We need an internal tie for the trunk of a helium-filled show figure. Gas pressure tries to make the trunk round, but at the loin it must stay about 1.56 m wide and 1.96 m deep. The tie lies in the trunk's middle plane and joins the left flank to the right.

Take the centre of that plane as datum. The skin is 780 mm to each side there, 750 mm at 500 mm aft and 800 mm at 490 mm forward, with a smooth line between. The flanks are thin weldable film, and the joint to them must not leak or tear.

For the relief pressure of 3 mbar, allow 250 N in the tie across the trunk. Gas has to pass freely between the upper and lower halves during filling and emptying. The whole figure has to fold flat, and every gram costs lift. We build two a year.

The load is pure tension and the figure must fold, so a flat sheet of the skin's own 0.3 mm fabric film is enough. It welds to the flanks with the same tape as any other seam. It is cut flat, with no tooling.

I make it 900 mm long, so that the pull enters the flanks along a line and does not pucker them at one point. Both ends are trimmed to the inside curve of the skin.

Three slots, each 150 mm wide and about 1,260 mm long, run from flank to flank. They let the gas through and take out weight that carries nothing. What remains is two 150 mm bands and two 75 mm edge bands, 450 mm in all: 250 N / 450 mm = 0.56 N/mm. The slots have round ends, so no sharp corner starts a tear. They stop about 150 mm short of each flank, which leaves an unbroken band to spread the load into the weld.

CAD program (build123d, mm):

```python
"""Loin baffle."""

import functools
import math
from build123d import *

FILM = 0.3
SEAM_STEP = 5  # degrees between the match marks round a seam
SEAM_SLIT = 0.01  # degrees that a ring stops short of closing, at each end
TRUNK = [
    (3870, 0, 3050, 190, 420, 0, 0),
    (3770, 0, 3050, 400, 680, 0, 0),
    (3520, 0, 3030, 600, 870, 0, 0),
    (3100, 0, 2990, 720, 950, 0, 0),
    (2620, 0, 2930, 750, 960, 0, 0),
    (2150, 0, 2850, 780, 980, 0, 0),
    (1650, 0, 2730, 800, 1010, 0, 0),
    (1160, 0, 2600, 790, 1000, 0, 0),
    (460, 0, 2520, 760, 990, 0, 0),
    (150, 0, 2590, 750, 990, 0, 0),
    (-200, 0, 2760, 720, 950, 11, 5),
    (-520, -100, 3030, 660, 810, 18, 20),
    (-800, -340, 3290, 580, 660, 16, 45),
]
HEAD_AT = Pos(-1150, -880, 3600) * Rot(0, 0, 74)
HEAD = [
    (230, 0, -20, 530, 580, 8, 0),
    (110, 0, -20, 630, 675, 8, 0),
    (-80, 0, -25, 650, 720, 8, 0),
    (-240, 0, -10, 575, 690, 8, 0),
    (-360, 0, 35, 495, 595, 8, 0),
    (-480, 0, 90, 445, 455, 8, 0, 0.42),
    (-630, 0, 45, 370, 385, 8, 0, 0.4),
    (-750, 0, -45, 280, 295, 8, 0, 0.36),
    (-980, 0, -100, 245, 225, 8, 0, 0.34),
    (-1070, 0, -100, 190, 165, 8, 0, 0.36),
    (-1115, 0, -85, 100, 75, 8, 0),
]
JAW = [
    (-130, 0, -370, 230, 175, -38, 0, 0.38),
    (-620, 0, -745, 155, 110, -38, 0, 0.38),
    (-720, 0, -800, 120, 75, -38, 0, 0.38),
    (-765, 0, -820, 65, 38, -38, 0),
]
EAR = [(-220, 0, 0, 180, 75, 0, 0), (100, 0, 0, 185, 80, 0, 0), (180, 0, 0, 135, 62, 0, 0), (220, 0, 0, 60, 32, 0, 0)]
EAR_AT = {s: HEAD_AT * Pos(-10, s * 440, 490) * Rot(-s * 42, 0, 0) * Rot(0, -90, 0) * Rot(-s * 25, 0, 0) for s in (-1, 1)}
FORE_TRACK, HIND_TRACK = 830, 850  # middle plane to paw
FORE_PAW = [
    (-60, 0, 0, 150, 190, -90, 0),
    (-60, 0, 70, 235, 280, -90, 0),
    (-60, 0, 190, 265, 315, -90, 0),
    (-30, 0, 300, 235, 280, -90, 0),
    (90, 0, 370, 170, 180, -90, 0),
]
FORE_LEG = [  # the right leg; the left one is its mirror image
    (FORE_PAW[-1][0], FORE_TRACK, *FORE_PAW[-1][2:]),
    (160, 730, 900, 220, 230, -90, 0),
    (160, 640, 1400, 290, 300, -90, 0),
    (90, 540, 1850, 370, 395, -90, 0),
    (30, 460, 2300, 420, 490, -90, 0),
    (10, 410, 2650, 425, 520, -90, 0),
    (0, 350, 2950, 400, 480, -90, 0),
    (0, 250, 3220, 310, 380, -90, 0),
]
HIND_PAW = [
    (2740, 0, 0, 170, 230, -90, 0),
    (2740, 0, 70, 265, 335, -90, 0),
    (2740, 0, 200, 300, 380, -90, 0),
    (2780, 0, 320, 265, 335, -90, 0),
    (2930, 0, 390, 200, 235, -90, 0),
]
HIND_LEG = [
    (HIND_PAW[-1][0], HIND_TRACK, *HIND_PAW[-1][2:]),
    (3190, 740, 780, 210, 245, -90, 0),
    (3270, 690, 970, 240, 290, -90, 0),
    (3200, 650, 1200, 235, 255, -90, 0),
    (3150, 610, 1550, 285, 335, -90, 0),
    (3140, 540, 2000, 390, 475, -90, 0),
    (3160, 510, 2450, 465, 605, -90, 0),
    (3160, 500, 2900, 490, 655, -90, 0),
    (3170, 450, 3300, 450, 600, -90, 0),
    (3190, 350, 3610, 340, 460, -90, 0),
    (3170, 170, 3790, 160, 250, -90, 0),
]
TAIL = [
    (3500, 0, 3300, 240, 240, -45, 0),
    (4010, 0, 3790, 190, 190, -45, 0),
    (4470, 0, 4190, 160, 160, -50, 0),
    (4690, 0, 4560, 145, 145, -72, 0),
    (4745, 0, 4960, 132, 132, -96, 0),
    (4630, 0, 5290, 112, 112, -120, 0),
    (4450, 0, 5500, 92, 92, -131, 0),
    (4400, 0, 5555, 50, 50, -131, 0),
]
RAINBOW = [(3500, 0, 2790, 150, 470, 0, 0, 0.3), (4300, 0, 2700, 190, 470, 0, 0, 0.3), (5120, 0, 2740, 150, 430, 0, 0, 0.3)]
CLOUD_AT = Pos(5200, 0, 2860)
DOME = [(0, 0, 0, 350, 350, 0, 0), (140, 0, 0, 315, 315, 0, 0), (245, 0, 0, 230, 230, 0, 0), (295, 0, 0, 110, 110, 0, 0)]
LOBE = [(-560, 0, 0, 280, 280, 0, 0), DOME[0]]
LOBES = [(-124, -4, 660), (-66, 14, 630), (-9, -13, 640), (45, 14, 630), (101, -9, 690)]  # pitch, turn, distance of the dome from the cloud's centre
LOBE_AT = [CLOUD_AT * Rot(0, pitch, 0) * Rot(0, 0, turn) * Pos(reach, 0, 0) for pitch, turn, reach in LOBES]
CORE_HALF, CORE_WAIST = 440, 540  # the cloud's core, a barrel across the figure with a dome at each end
CORE = [(-CORE_HALF, *DOME[0][1:]), (0, 0, 0, CORE_WAIST, CORE_WAIST, 0, 0), (CORE_HALF, *DOME[0][1:])]
CORE_AT = CLOUD_AT * Pos(-60, 0, 0) * Rot(0, 0, 90)
HIP_AT = [Pos(3200, s * 240, 2930) * Rot(90 - s * 9, 0, 0) for s in (-1, 1)]
RAINBOW_TIERS = range(2460, 3001, 180)
BAFFLES = {
    "Loin baffle": ("trunk", Pos(2130, 0, 2840) * Rot(0, -11, 0), 900, 3, 150),
    "Chest baffle": ("trunk", Pos(1060, 0, 2610) * Rot(0, -10, 0), 1050, 3, 180),
    "Hip baffle": ("trunk", HIP_AT[0], 600, 2, 90),
    **{f"Shoulder baffle {side}": ("trunk", Pos(160, s * 430, 2380) * Rot(90 - s * 16, 0, 0), 420, 1, 130) for side, s in (("left", -1), ("right", 1))},
    **{f"Rainbow baffle {k}": ("rainbow", Pos(4270, 0, z), 720, 4, 90) for k, z in enumerate(RAINBOW_TIERS, 1)},
    "Ear baffle": ("ear", Pos(90, 0, 0) * Rot(90, 0, 0), 160, 0, 0),
}


def ring_seams(rows, at=Location(), side=1):
    """Each row as its plane, half width, half depth and fullness."""
    rows = [(*row, 0.5)[:8] for row in rows]
    return [(Plane(at * Pos(x, side * y, z) * Rot(0, 0, turn) * Rot(0, pitch, 0) * Plane.YZ.location), *sizes, full) for x, y, z, *sizes, pitch, turn, full in rows]


SIDES = {"left": -1, "right": 1}
LIMBS = {
    "trunk": ring_seams(TRUNK) + ring_seams(HEAD[:1], HEAD_AT),
    "head": ring_seams(HEAD, HEAD_AT),
    "jaw": ring_seams(JAW, HEAD_AT),
    "ear": ring_seams(EAR),
    "fore paw": ring_seams(FORE_PAW),
    "hind paw": ring_seams(HIND_PAW),
    "tail": ring_seams(TAIL),
    "rainbow": ring_seams(RAINBOW),
    "core": ring_seams(CORE, CORE_AT),
    "dome": ring_seams(DOME),
    **{f"{name} ear": ring_seams(EAR[:2], EAR_AT[side]) for name, side in SIDES.items()},
    **{f"{name} fore leg": ring_seams(FORE_LEG, side=side) for name, side in SIDES.items()},
    **{f"{name} hind leg": ring_seams(HIND_LEG, side=side) for name, side in SIDES.items()},
    **{f"lobe {k + 1}": ring_seams(LOBE, at) for k, at in enumerate(LOBE_AT)},
}


def rim(seam, normal):
    """Where a plane with that normal touches the seam."""
    plane, wide, deep, full = seam
    across, up, u, v = normal.dot(plane.x_dir), normal.dot(plane.y_dir), 0, 0
    for a, b in ((wide * full, deep * (1 - full)), (wide * (1 - full), deep * full)):
        reach = math.hypot(a * across, b * up)
        u, v = u + a * a * across / reach, v + b * b * up / reach
    return plane.origin + plane.x_dir * u + plane.y_dir * v


@functools.cache
def match_marks(limb, degrees):
    """One point on each seam, at that angle from the underside toward the left. Neighbours share a tangent plane, which is why the panels unroll."""
    seams, angle = LIMBS[limb], math.radians(degrees)
    normal = -seams[0][0].y_dir * math.cos(angle) - seams[0][0].x_dir * math.sin(angle)
    marks = [rim(seams[0], normal)]
    for (plane, *_), ahead in zip(seams, seams[1:]):
        outward = normal = (normal - plane.z_dir * normal.dot(plane.z_dir)).normalized()
        for _ in range(0 if plane.z_dir == ahead[0].z_dir else 4):
            step = rim(ahead, normal) - marks[-1]
            normal = outward - plane.z_dir * (step.dot(outward) / step.dot(plane.z_dir))
        marks.append(rim(ahead, normal))
    return marks


def seam_edge(limb, k, span=None):
    """Seam k of a limb, all round or between two angles."""
    if span is None:
        return Edge.make_spline([match_marks(limb, a)[k] for a in range(0, 360, SEAM_STEP)], periodic=True, parameters=list(range(0, 361, SEAM_STEP)))
    angles = list(range(span[0], span[1] + 1, SEAM_STEP))
    if span[1] - span[0] == 360:
        angles = [span[0] + SEAM_SLIT, *angles[1:-1], span[1] - SEAM_SLIT]
    return Edge.make_spline([match_marks(limb, a % 360)[k] for a in angles], parameters=angles)


@functools.cache
def gas_room(limb):
    seams = [seam_edge(limb, k) for k in range(len(LIMBS[limb]))]
    rings = [Face.make_surface_from_curves(a, b) for a, b in zip(seams, seams[1:])]
    return Solid(Shell([Face(Wire(seams[0])), *rings, Face(Wire(seams[-1]))]))


def make_baffle(name):
    """Flat in its own plane, each end trimmed to the inside of the skin. A seam tape on either face welds it there; these are left off."""
    limb, at, width, slots, slot_width = BAFFLES[name]
    room = at.inverse() * gas_room(limb)
    ends = room.find_intersection_points(Axis.Y)
    low, high = sorted(point.Y for point, _ in ends)
    with BuildPart() as baffle:
        with BuildSketch():
            with Locations((0, (low + high) / 2)):
                strip = Rectangle(width, 2 * (high - low)).face()
                if slots:
                    with GridLocations(width / slots, 0, slots, 1):
                        SlotOverall(high - low - width / slots, slot_width, rotation=90, mode=Mode.SUBTRACT)
            for _, outward in ends:
                add((strip & Pos(outward * -FILM) * room).face(), mode=Mode.INTERSECT)
        extrude(amount=FILM / 2, both=True)
    return baffle.part


result = [make_baffle(name) for name in BAFFLES if name == 'Loin baffle'][0]
```
